Lower shell of a drone's slide-in battery, 100,000 a year.

Origin: centre of the inner end, underside; y runs out to the tail, z up.

Contents: a soft cell, 58 × 23.5 × 14 mm, that may swell 1.5 mm; a warm charge board, 23.6 × 15.8 mm, centred at y 9.1, underside z 12.1, with a USB-C socket (8.94 × 3.26 mm) at x −5.9 and a power socket 8 mm wide at x 6, both facing inward. A lid closes it at z 16.5. Its bosses come down to the charge board and to z 12.1, and take 1.4 mm screws from below at (±9.8, 15.1) and (±10.3, 79.7). Its post at y 77.6 comes down to z 0.7, as a stop for a latch.

Aircraft: tunnel 26.8 mm wide with its ceiling at z 17.7, rails at x ±10.3 with tops at z −0.1, end stop at y 76.1. Between the rails a notch 14.3 mm wide goes down to z −2.7, where a catch faces inward at y 73.7; inboard of it there is room down to z −6.6. Rotors of 66 mm radius turn about (±79, 102).

It must enter one way up only, hold in flight and come out by finger and thumb.

The case is an ABS tray with 1 mm walls, 84 mm long. The cell lies on its floor and has 1.5 mm left under the lid. A 1 mm partition keeps the charger's warmth off the cell, with two slots for leads. The sockets' openings are notches in the rim, which the lid closes, so the mould needs no slides.

Two keels hang 2.6 mm below the floor and run in the notch between the rails. Upside down they have nowhere to go. A small flange on each side meets the end stop.

The latch is a tongue of the same moulding, 13.5 mm wide, 1.6 mm thick and 23 mm long, under a window in the floor into which it lifts. Its barb must rise 0.9 mm to pass the catch. Bending a tongue of that size so far takes about 5 N on its ribbed pad, easy for a finger. The lid's post stops it after 1.7 mm, before it touches the cell 2 mm above it.

The sides of the keels and the latch lie along the mould's draw, and upright ones would scrape as they leave it. They have 0.6° of draft, which takes 0.03 mm off each side of a keel at its lower edge.

The outer corners are cut back 1.4 × 4 mm, which leaves the rotors about 3 mm.

The part in build123d (millimetres):

```python
"""Battery case, in the aircraft's coordinates: the brief's origin lies at (0, -22, 11.4). It has no vents near the charge board, so that nothing reaches the cell's terminals."""

import math
from build123d import *

DRAFT = 0.6                      # degrees, on the walls, partition, screw wells and the sides of the keels and the latch
SHUT_OFF = 3.0                   # degrees, on the sides of notches that the mould's halves shut along
CORNER_R, ROOT_R = 0.5, 0.3      # inside corners between walls, and at the roots of bosses and keels
ARC = "arc"                      # marks a point of an outline that an arc passes through
SMALL_CLEAR = 1.6
SMALL_HEAD = 3.0
PLATE = 1.2                      # thickness of the keels
RAIL_Z = 11.3
PACK_X, PACK_Y, PACK_Z, PACK_WALL, CAP_Y = 13.2, (-22, 62), (RAIL_Z + 0.1, 27.9), 1.0, 54.2
FLANGE = (1.2, 1.2)
CAP_CORNER = (1.4, 4.0)
CELL_Z = PACK_Z[0] + PACK_WALL
PARTITION_Y, LEAD_SLOTS, LEAD_SLOT_Z = (-4.8, -3.8), [(-6.6, -3), (4.4, 6.8)], 14.5
LATCH_W, LATCH_T, LATCH_Y, LATCH_SLIT = 13.5, 1.6, (36.5, 59.8), 1.0  # 4 to 5 N on its pad free it
LATCH_Z = CELL_Z - 2 - LATCH_T   # underside of the latch, and of the two keels that key the pack
LATCH_BARB, CATCH_Y, PAD_RIBS = 1.0, 51.7, [(55.6, 0.6), (57.4, 0.6), (59.2, 1.4)]
CHARGER, CHARGER_Y, CHARGER_Z = (23.6, 15.8, 0.8), -12.9, 23.5
PACK_SCREWS, PACK_WELL = [(-9.8, -6.9), (9.8, -6.9), (-10.3, 57.7), (10.3, 57.7)], 5.0  # the first two also hold the charge board
USB_X, USB_C = -5.9, (9.4, 3.6)  # opening for a USB Type-C receptacle of 8.94 x 3.26
SOCKET_X = 6.0
SOCKET = (8, 6.5, 3.4)


def both(half):
    """An outline from its +x half."""
    return [*half, *[(-p[0], *p[1:]) for p in reversed(half) if p[0]]]


def box(x0, x1, y0, y1, r=0):
    return [(x, y, r) if r else (x, y) for x, y in ((x0, y0), (x1, y0), (x1, y1), (x0, y1))]


def slope(height, angle=DRAFT):
    return abs(height) * math.tan(math.radians(angle))


def headings(points):
    """The directions in which an outline reaches and leaves each of its points."""
    def leaving(k, way):
        p, m, q = (Vector(points[(k + way * i) % len(points)][:2]) for i in range(3))
        bent = ARC in points[(k + way) % len(points)]
        return ((m - p) * (q - p).length ** 2 - (q - p) * (m - p).length ** 2 if bent else m - p).normalized() * way

    def crown(k):
        a, p, b = (Vector(points[(k + i) % len(points)][:2]) for i in (-1, 0, 1))
        return ((b - p) * (a - p).length ** 2 - (a - p) * (b - p).length ** 2).normalized()

    return [(crown(k),) * 2 if ARC in p else (leaving(k, -1), leaving(k, 1)) for k, p in enumerate(points)]


def inset(points, by, radii=True):
    """A counter-clockwise outline moved inward, by one distance or by one for each point."""
    out = []
    for k, (p, (u, v)) in enumerate(zip(points, headings(points))):
        d = by[k] if isinstance(by, list) else by
        q = Vector(p[:2]) + Vector(-u.Y - v.Y, u.X + v.X) * (d / (1 + u.dot(v)))
        rounded = len(p) > 2 and ARC not in p and radii
        out.append((q.X, q.Y, *([max(p[2] - math.copysign(1, u.cross(v).Z) * d, 0.3)] if rounded else p[2:])))
    return out


def outline(points, plane):
    """A closed wire through corners (x, y), rounded corners (x, y, radius) and points on arcs (x, y, ARC)."""
    at, corners = lambda v: plane.from_local_coords(v), []
    for p, (u, v) in zip(points, headings(points)):
        c = Vector(p[:2])
        if len(p) == 2 or ARC in p:
            corners.append([c])
        else:
            half = math.acos(u.dot(v)) / 2
            run = p[2] * math.tan(half)
            corners.append([c - u * run, c + (v - u).normalized() * (p[2] / math.cos(half) - p[2]), c + v * run])
    edges = []
    for k, here in enumerate(corners):
        if ARC in points[k]:
            continue
        if len(here) == 3:
            edges.append(Edge.make_three_point_arc(*map(at, here)))
        following, after = (k + 1) % len(points), (k + 2) % len(points)
        if ARC in points[following]:
            edges.append(Edge.make_three_point_arc(at(here[-1]), at(corners[following][0]), at(corners[after][0])))
        else:
            edges.append(Edge.make_line(at(here[-1]), at(corners[following][0])))
    return Wire(edges)


def stack(*levels, plane=Plane.XY):
    """A ruled loft through (outline, height) levels."""
    return Solid.make_loft([outline(points, plane.offset(z)) for points, z in levels], ruled=True)


def prism(points, z0, z1, plane=Plane.XY):
    return Solid.extrude(Face(outline(points, plane.offset(z0))), plane.z_dir * (z1 - z0))


def drafted(points, root, tip, angle=DRAFT):
    """A rib or pocket with this outline at its tip, which widens toward its root."""
    return stack((inset(points, -slope(tip - root, angle)), root), (points, tip))


def edges_at(shape, z):
    """The edges that lie level at this height."""
    return ShapeList(edge for edge in shape.edges() if all(abs((edge @ t).Z - z) < 0.001 for t in (0, 0.5, 1)))


def corners_of(room, mouth):
    """The edges of a room that leave sharp inside corners in a piece; it is open at the height `mouth`."""
    normals, rim = {}, edges_at(room, mouth)
    for face in room.faces():
        for edge in face.edges():
            normals.setdefault(edge, []).append(face.normal_at(edge @ 0.5))
    return [edge for edge, n in normals.items() if edge not in rim and n[0].get_angle(n[-1]) > 35 and not room.is_inside(edge @ 0.5 + (n[0] - n[-1]) * 0.02)]


def pegs(places, d, root, tip):
    """Bosses or cored holes, d across at the tip and wider toward the root."""
    way = math.copysign(1, tip - root)
    return [Solid.make_cone(d / 2 + slope(tip - root), d / 2, abs(tip - root), Plane((x, y, root), x_dir=(math.copysign(1, x), 0, 0), z_dir=(0, 0, way))) for x, y in places]


def pins(places, d, z0, z1):
    return [Solid.make_cylinder(d / 2, z1 - z0, Plane((x, y, z0))) for x, y in places]


def cap_corner():
    return [(PACK_X, PACK_Y[1] - CAP_CORNER[1]), (PACK_X - CAP_CORNER[0], PACK_Y[1])]


def pack_outline():
    """With the flange that stops on the hull, and behind it the tapered cap."""
    out, width = FLANGE
    flange = [(PACK_X, CAP_Y), (PACK_X + out, CAP_Y), (PACK_X + out, CAP_Y + width), (PACK_X, CAP_Y + width)]
    return both([(PACK_X - 0.5, PACK_Y[0]), (PACK_X, PACK_Y[0] + 1.2), *flange, *cap_corner()])


def pack_room():
    wall = PACK_WALL + slope(PACK_Z[1] - PACK_Z[0])
    return inset(both([(PACK_X, PACK_Y[0]), *cap_corner()]), wall)


def pack_notches(reach=1.0):
    """Openings for the USB-C receptacle and the power socket, which the lid closes from above."""
    return [drafted(box(x - w / 2, x + w / 2, PACK_Y[0] - reach, PACK_Y[0] + 2), PACK_Z[1] + 1, CHARGER_Z + CHARGER[2] - 0.1, SHUT_OFF) for x, w in ((USB_X, USB_C[0]), (SOCKET_X, SOCKET[0] + 0.2))]


def latch_window():
    """The opening in the floor into which the latch lifts."""
    half = LATCH_W / 2 + LATCH_SLIT
    window = drafted(box(-half, half, LATCH_Y[0] - ROOT_R, LATCH_Y[1] + LATCH_SLIT - 0.1), CELL_Z + CORNER_R + 0.1, LATCH_Z + LATCH_T)
    return window.fillet(ROOT_R, [edges_at(window, LATCH_Z + LATCH_T).sort_by(Axis.Y)[0]])


def hung(profile, x0, x1):
    """What hangs under the floor between x0 and x1, with this outline in y and z. Its sides lean in toward its lower edge."""
    top, foot = PACK_Z[0] + 0.3, LATCH_Z - 2
    lean = slope(top - foot)
    across = [(x0 + lean, foot), (x1 - lean, foot), (x1, top), (x0, top)]
    return prism(profile, x0 - 1, x1 + 1, Plane.YZ) & prism(across, -PACK_Y[1], -PACK_Y[0], Plane.XZ)


(z0, z1), (root, tip), half, barb = PACK_Z, LATCH_Y, LATCH_W / 2, CATCH_Y - 0.15
pad = [p for y, high in PAD_RIBS for p in ((y - 0.6, LATCH_Z), (y - 0.5, LATCH_Z - high), (y + 0.4, LATCH_Z - high), (y + 0.6, LATCH_Z))]
with BuildPart() as room:
    add(drafted(pack_room(), z1 + 1, CELL_Z))
    add(drafted(box(-14, 14, *PARTITION_Y), z0, z1 - 0.3), mode=Mode.SUBTRACT)  # it keeps the charger's warmth off the cell
    fillet([edge for edge in corners_of(room.solid(), z1 + 1) if edge.bounding_box().min.Z < CELL_Z + 1], CORNER_R)
    add([*pegs(PACK_SCREWS, PACK_WELL, z0, CHARGER_Z), *[drafted(box(*xs, CHARGER_Y - 4.6, CHARGER_Y - 3.7), z0, CHARGER_Z) for xs in ((-14, -11), (11, 14))]], mode=Mode.SUBTRACT)
    add([drafted(box(*xs, PARTITION_Y[0] - 0.5, PARTITION_Y[1] + 0.5), z1, LEAD_SLOT_Z) for xs in LEAD_SLOTS])
with BuildPart() as case:
    add(stack((inset(pack_outline(), slope(z1 - z0)), z0), (pack_outline(), z1)))
    # the latch: root, barb and ribbed pad
    latch = [(root - 2, z0 + 0.2), (root - 1.9, LATCH_Z), (barb - 2.6, LATCH_Z), (barb - 0.4, LATCH_Z - LATCH_BARB), (barb, LATCH_Z - LATCH_BARB), (barb, LATCH_Z), *pad,
             (tip + slope(LATCH_T), LATCH_Z + LATCH_T), (root + 1, LATCH_Z + LATCH_T), (root + 1, z0 + 0.2)]
    add(hung(latch, -half, half))
    keel = [(PACK_Y[0] + 0.4, z0 + 0.2), (PACK_Y[0] + 0.5, LATCH_Z + 0.6), (PACK_Y[0] + 1.5, LATCH_Z), (root - 1, LATCH_Z), (root - 1, z0 + 0.2)]
    for x0, x1 in ((-half, PLATE - half), (half - PLATE, half)):
        add(hung(keel, x0, x1))
    fillet([edge for edge in edges_at(case.part, z0) if abs(edge.center().X) < half + 0.1 and edge.length > 2 * LATCH_W + 1], ROOT_R)  # roots of the keels
    add(room.part, mode=Mode.SUBTRACT)
    add([*pack_notches(), latch_window(), *pegs(PACK_SCREWS, SMALL_HEAD, z0 - 1, CHARGER_Z - PACK_WALL)], mode=Mode.SUBTRACT)
    add(pins(PACK_SCREWS, SMALL_CLEAR, z0, z1), mode=Mode.SUBTRACT)

result = case.part
```
